A module is locked in its cage by a sprung tongue over a post. This piece wedges the tongue off. Millimetres: y rearward from the module's front stop, z up from its lowest face, x from the centre.

The wedge is standard: 45°, 5.1 wide, up to the underside at z 2.6, tip at most y 0.85 when latched. The post is 2.65 wide, from y 2.5. Grooves beside it rise to z 2.9.

The track: a slot 7.2 wide, z 0 to 0.72, then 9.0 wide (8.7 at the rear) up to a ceiling at z 1.3, ending at y −1.9. On the right, the slot's lip is cut away out to x 4.5, from the front back to y −13.15.

A cam nose of radius 0.25, x −0.85 to 1.35, swings from y −21.15 to −18.85 at z 0.8 and drives the piece 2.1 rearward with 0.2 of lash. A round toe at x −2.15 to −1.45, front at y −21.13, z 0.5, must pull it home again.

200,000 a year, no lubricant.

A flat piece with small solid details at both ends is a simple zinc die casting, nickel plated.

At the rear, the 45° wedge is forked by 3.1 mm, which passes the 2.65 mm post with 0.2 mm on each side. Its tip sits at y 0.75 when latched. The tines run 0.15 mm into the grooves, so they end in a blunt edge instead of a feather.

The plate is 7.0 mm wide in the 7.2 mm slot. Rails 8.6 mm wide and 0.45 mm thick ride above the slot's lips and keep the piece from dropping out. They end at y −4.15, which allows 2.25 mm of travel: the stroke and 0.15 mm over.

At the front, a tongue ends 0.2 mm behind the closed cam and takes its push. A prong beside it carries a pin with a flat, upright back, so the toe pulls straight along the track. A second prong stands on the right.

CAD program (CadQuery, mm):

```python
"""Latch slider. In the latched position."""

import math

import cadquery as cq

BELLY = 2.6
NOSE_FRONT = -16.4
JACK_END = -1.9
PIVOT_Y = -20.0
PIVOT_Z = 1.95
CAM = (-0.85, 1.35)
CRANK, CAM_NOSE_R, LASH = 1.15, 0.25, 0.2  # the cam's nose lies CRANK before and under the pivot
STROKE = 2 * CRANK - LASH
TRAVEL = STROKE + 0.15  # to the stop
PIN_Y, PIN_Z, PIN_D, PIN_LENGTH = PIVOT_Y - CRANK, PIVOT_Z - CRANK, 0.9, 1.6
PIN_FOOT = (0.2, 0.15)  # thickness and z of the lower edge of the pin's flat back, on which the toe pulls straight along the track
SLIDER_WIDTH, SLIDER_FRONT, SLIDER_TOP, FLANGE = 7.0, -17.9, PIN_Z + PIN_D / 2, 0.65
RAIL_WIDTH = 8.6
RAIL_END = JACK_END - TRAVEL
RAMP_WIDTH, RAMP_TIP, FORK_GAP, FORK_ROOT, TINE_TOP = 5.1, 0.75, 3.1, 1.8, BELLY + 0.15
LEFT_PRONG, RIGHT_PRONG, TONGUE, PRONG_HEEL = (-3.05, -2.35), (3.25, 4.3), (0.35, CAM[1]), -15.6


def span(width, middle=0):
    return middle - width / 2, middle + width / 2


def block(x, y, z):
    """A box between two x, two y and two z."""
    return cq.Workplane(origin=(x[0], y[0], z[0])).box(x[1] - x[0], y[1] - y[0], z[1] - z[0], centered=False)


def across(corners, x):
    """Extrudes a (y, z) outline between two x."""
    return cq.Workplane("YZ", origin=(x[0], 0, 0)).polyline(corners).close().extrude(x[1] - x[0])


heel = RAMP_TIP - BELLY

# Plate with rails, ending in the forked ramp
plate = across([(SLIDER_FRONT, 0), (heel, 0), (heel + FLANGE, FLANGE), (SLIDER_FRONT, FLANGE)], span(SLIDER_WIDTH))
ramp = across([(SLIDER_FRONT, 0), (heel, 0), (RAMP_TIP, BELLY), (RAMP_TIP, TINE_TOP), (heel + 0.8, TINE_TOP),
               (heel + 0.2, SLIDER_TOP), (SLIDER_FRONT, SLIDER_TOP)], span(RAMP_WIDTH))
slider = (
    plate.union(ramp)
    .union(block(span(SLIDER_WIDTH), (SLIDER_FRONT, RAIL_END), (FLANGE, PIN_Z)))
    .union(block(span(RAIL_WIDTH), (SLIDER_FRONT, RAIL_END), (PIN_Z, SLIDER_TOP)))
    .cut(block(span(FORK_GAP), (heel, RAMP_TIP), (FORK_ROOT, TINE_TOP)))
    .cut(block(span(FORK_GAP), (RAMP_TIP - 1.1, RAMP_TIP), (0, TINE_TOP)))
)

# Front: left prong with the return pin, tongue for the cam, right prong
pin_slant = PIN_D / 2 * math.sqrt(0.5)
pin = (
    cq.Workplane("YZ", origin=(LEFT_PRONG[0], 0, 0))
    .moveTo(PIN_Y - PIN_D / 2, PIN_Z)
    .threePointArc((PIN_Y - pin_slant, PIN_Z + pin_slant), (PIN_Y, SLIDER_TOP))
    .lineTo(PIN_Y, PIN_FOOT[1])
    .lineTo(PIN_Y - PIN_FOOT[0], PIN_FOOT[1])
    .close()
    .extrude(PIN_LENGTH)
)
slider = (
    slider.cut(block((LEFT_PRONG[1], TONGUE[0]), (SLIDER_FRONT, -15.9), (0, SLIDER_TOP)))
    .cut(block((-RAIL_WIDTH / 2, LEFT_PRONG[0]), (SLIDER_FRONT, NOSE_FRONT), (0, SLIDER_TOP)))
    .union(block(LEFT_PRONG, (PIN_Y - 1.1, SLIDER_FRONT), (0, PIN_Z)))
    .union(block(RIGHT_PRONG, (PIN_Y - 0.2, PRONG_HEEL), (0, PIN_Z)))
    .union(block(TONGUE, (PIN_Y + CAM_NOSE_R + LASH, SLIDER_FRONT), (0, SLIDER_TOP)))
    .union(block(LEFT_PRONG, (PIN_Y, SLIDER_FRONT), span(PIN_D, PIN_Z)))
    .union(pin)
)

result = slider
```
